Two plastic combs lie opposite each other on a 10 mm shaft, and this part grips both. Datum is the shaft's axis and the middle of the combs' length.

The combs are 6 mm thick and start 5 mm from the axis. Behind them lies a 4 mm strip, fixed to the shaft, with M3 threads at ±38 mm along and ±9 mm across. The combs have slots there, so they can be set lengthwise before they are gripped. On your side the shaft has a flat, 103 mm long, that lies 0.3 mm below the combs' faces. The gaps between the combs' teeth begin 15 mm from the axis and must stay open. At one of the machine's two shafts, silicon wafers pass 16 mm from the axis on your side. If a comb jams, 60 N push square on its tip, 32 mm out. Clean room, wiped with alcohol; 80 a year.

The grip must go into the combs alone. The shaft's flat lies 0.3 mm lower, so a plain flat strip bridges it and presses on both combs.

It is 102 x 26 mm: just shorter than the flat, and 13 mm from the axis to each edge, clear of the teeth's gaps at 15. It is 4 mm stainless 304, laser cut, with its holes drilled in a jig.

Four countersunk M3 screws keep the face smooth, 9 mm from the passing wafers. About 2.3 mm of metal stays under each head. The countersinks are 6.7 mm wide, and in a strip of 25 mm they would leave only 0.14 mm to its long edges: a feather edge that breaks out and sheds burrs beside the wafers. At 26 mm, 0.64 mm stays there at the face, and more below it, and the strip still ends 2 mm short of the teeth's gaps. It is no wider, because its outer corners turn with the shaft: they stay within 14.8 mm of the axis, 1.2 mm clear of the passing wafers at any angle. A strip of 27 mm would leave only 0.8 mm.

In a jam, 60 N at 32 mm levers the comb against the strip's edge with 60 x 27 / 8 = 203 N. That makes some 120 N in each of the two screws on that side, which M3 bears easily. The corners have a 1 mm radius.

CAD program (CadQuery, mm):

```python
"""Clamp strip. x runs along the shaft; z = 0 is the face that lies on the combs, 3 mm from the shaft's axis."""

import cadquery as cq

CLEARANCE = {2: 2.4, 3: 3.4, 4: 4.5, 5: 5.5, 6: 6.6}
STRIP_L, STRIP_H, STRIP_T = 102, 26, 4  # narrower leaves a feather edge at the countersinks; wider nears the wafers as the shaft turns
STRIP_SCREWS = [(x, v) for x in (-38, 38) for v in (-9, 9)]

strip = (
    cq.Workplane("XY")
    .box(STRIP_L, STRIP_H, STRIP_T, centered=(True, True, False))
    .edges("|Z")
    .fillet(1)
    .faces(">Z")
    .workplane(origin=(0, 0, STRIP_T))
    .pushPoints(STRIP_SCREWS)
    .cskHole(CLEARANCE[3], 2 * 1.12 * 3, 90)
)

result = strip
```
